A camera has to look into a laser head from the side. Design the closed arm that joins the two. Origin: where the view leaves the beam's axis, horizontally along −x, 20 mm wide.

The head's side face is at x −35. Four M4 screws come through it at y ±21, z −10 and 30, and stand out 8 mm. The camera looks straight down at x −98; its lens has an M26 × 1 nose, 8 mm long, and lens and camera weigh 230 g. A flat mirror at 45° turns the view there. It comes in its own cover, with four M3 screws on a 38 mm square. An O-ring, 34 mm bore and 3 mm cord, seals the mirror to your part, with the reflecting face 2.4 mm off your surface. Dust must stay out, and the arm moves with the robot. 200 pieces a year.

The two sight lines must meet at the mirror, so both bores and the mirror's face are machined in one solid block of 6061. That also closes the path to dust without extra joints. The weight of the camera is slight for a block 52 mm wide.

A 20 mm bore comes in from the head and another drops from the camera; they cross at x −98. The outer corner is cut at 45°, 2.4 mm inside the crossing point, so the mirror's face lies exactly there. In that cut the two bores open over 20 by 33 mm, which just fits inside the O-ring's 34 mm.

The top carries the M26 thread, 9 mm deep for the 8 mm nose. Four M4 threads, 10 mm deep, take the screws from the head, and four M3 threads the mirror's cover. The block is milled, tumbled and anodised.

The model, in OpenSCAD:

```openscad
// Camera branch. The axes are parallel to the brief's, whose origin lies here at (0, -104, -26).

$fn = 96;

eps = 0.01;

POINT = 0.3;  // height of a 118 degree drill point, in diameters
PITCH = [[3, 0.5], [4, 0.7], [26, 1]];
TAP_DRILL = [[3, 2.5], [4, 3.3], [26, 25]];

function grid(width, height, u = 0, v = 0) =
    [for (s = [[-1, -1], [1, -1], [1, 1], [-1, 1]]) [u + s[0] * width / 2, v + s[1] * height / 2]];

BEAM_AT = -104;
HEAD_HALF = 35;
PORT_AT = -26;
PORT_D = 20;
BRANCH_W = 52;
BRANCH_OUT = -132;
BRANCH_TOP = 14;
BRANCH_BOTTOM = -46;
CAMERA_AT = -98;
FOLD_GAP = 2.4;
FOLD_SCREWS = grid(38, 38);
FOLD_LINE = CAMERA_AT + PORT_AT + FOLD_GAP * sqrt(2);
BRANCH_OUTLINE = [
    [-HEAD_HALF, BRANCH_BOTTOM],
    [-HEAD_HALF, BRANCH_TOP],
    [BRANCH_OUT, BRANCH_TOP],
    [BRANCH_OUT, FOLD_LINE - BRANCH_OUT],
    [FOLD_LINE - BRANCH_BOTTOM, BRANCH_BOTTOM]
];
BRANCH_SCREWS = grid(42, 40, BEAM_AT, -16);  // y and z

// The cutters start at the face and go up along z, into the metal.
module flat_hole(d, depth) {
    translate([0, 0, -eps])
        cylinder(d = d, h = depth + eps);
}

module tapped_hole(d, depth) {
    r = d / 2;
    core = lookup(d, TAP_DRILL);
    // How deep the drill's full diameter goes ahead of a tap
    deep = depth + 3 * lookup(d, PITCH);
    tip = deep + (d <= 25 ? POINT * core : 0);
    rotate_extrude()
        polygon([[0, -eps], [r, -eps], [r, depth], [core / 2, depth], [core / 2, deep], [0, tip]]);
}

module branch_holes() {
    translate([-HEAD_HALF, BEAM_AT, PORT_AT])
        rotate([0, -90, 0])
            flat_hole(PORT_D, -HEAD_HALF - CAMERA_AT + PORT_D / 2 + 1);

    translate([CAMERA_AT, BEAM_AT, BRANCH_TOP])
        rotate([180, 0, 0]) {
            flat_hole(PORT_D, BRANCH_TOP - PORT_AT + PORT_D / 2 + 1);
            tapped_hole(26, 9);
        }

    for (p = BRANCH_SCREWS)
        translate([-HEAD_HALF, p[0], p[1]])
            rotate([0, -90, 0])
                tapped_hole(4, 10);
}

// Into the sloping face, which looks down and away from the head
module fold_holes() {
    translate([CAMERA_AT, BEAM_AT, PORT_AT])
        rotate([0, 45, 0])
            for (p = FOLD_SCREWS)
                translate([p[0], p[1], FOLD_GAP])
                    tapped_hole(3, 9);
}

difference() {
    translate([0, BEAM_AT, 0])
        rotate([90, 0, 0])
            linear_extrude(height = BRANCH_W, center = true)
                polygon(BRANCH_OUTLINE);
    branch_holes();
    fold_holes();
}
```
